- What it does: seals a small electronics housing on top of a servo motor against dust and splashes.
- Datum: centre of the motor's flat pad, 84 x 40 mm.
- Pad: an opening of 77 x 33 mm with stepped corners that pass inside the screws.
- Housing: same outline as the pad, with 2.5 mm side walls. Its corners, like the pad's, are solid round the screws and reach 7.8 mm in from each edge.
- Screws: four M3 at x = ±38.5, y = ±16.5 mm. Round each lies a rigid washer, 5 mm across and 1.2 mm thick, which sets the gap.
- The pad may reach about 100 °C; oil mist is possible.
- Needed: 10,000 a year.

Heat near 100 °C and oil mist point to FKM rubber. The seal is flat, so it is cut from sheet with a steel-rule die, which costs little to make.

The sheet is 1.5 mm thick. The washers stop the housing at 1.2 mm, so the rubber is squeezed by 20%, however hard the screws are tightened. The sheet's own thickness does change the squeeze: common sheet can be 0.3 mm thin, which would leave none. It is therefore ordered to 1.5 ± 0.15 mm, which gives 11 to 27%.

The corners are notched by 6.1 mm, which leaves 0.1 mm to each washer. The seal therefore runs inside the screws, and their holes need no sealing of their own. The strip is 3.8 mm wide along the sides and 2 mm wide at the notches, the narrowest place. It stands 0.3 mm beyond the housing's edge, so the full width of the wall bears on rubber even if it is laid slightly off.

CAD program (build123d, mm):

```python
"""Module gasket."""

from build123d import *

RIM = 3.5
MODULE_L = 84
MODULE_W = 40
MODULE_CORNER = 7.8
GASKET_T = 1.5
GASKET_NOTCH = 6.1
GASKET_LIP = 0.3


def outline(corners, plane=Plane.XY):
    """A sketch through corners (x, y) or (x, y, radius)."""
    with BuildSketch(plane) as sketch:
        Polygon(*[corner[:2] for corner in corners], align=None)
        for x, y, radius in (corner for corner in corners if len(corner) == 3):
            fillet(sketch.vertices().sort_by_distance((x, y, 0))[0], radius)
    return sketch.sketch


def module_room(wall, corner=MODULE_CORNER):
    """The inside of the signal module, which passes round its four screws."""
    x, y, bx, by = MODULE_L / 2 - wall, MODULE_W / 2 - wall, MODULE_L / 2 - corner, MODULE_W / 2 - corner
    quarter = [(x, by, 0.4 * (corner - wall)), (bx, by, 0.5 * (corner - wall)), (bx, y, 0.4 * (corner - wall))]
    half = quarter + [(-a, b, r) for a, b, r in reversed(quarter)]
    return half + [(-a, -b, r) for a, b, r in half]


def module_cross(beyond, notch):
    """The module's outline, grown and with its four corners left out."""
    x, y, bx, by = MODULE_L / 2 + beyond, MODULE_W / 2 + beyond, MODULE_L / 2 - notch, MODULE_W / 2 - notch
    half = [(x, by), (bx, by), (bx, y), (-bx, y), (-bx, by), (-x, by)]
    return half + [(-a, -b) for a, b in half]


GASKET_OUTSIDE = [(x, y, GASKET_T) for x, y in module_cross(GASKET_LIP, GASKET_NOTCH)]
GASKET_INSIDE = module_room(RIM, MODULE_CORNER + GASKET_LIP)

with BuildPart() as gasket:
    with BuildSketch():
        add(outline(GASKET_OUTSIDE))
        add(outline(GASKET_INSIDE), mode=Mode.SUBTRACT)
    extrude(amount=GASKET_T)

result = gasket.part
```
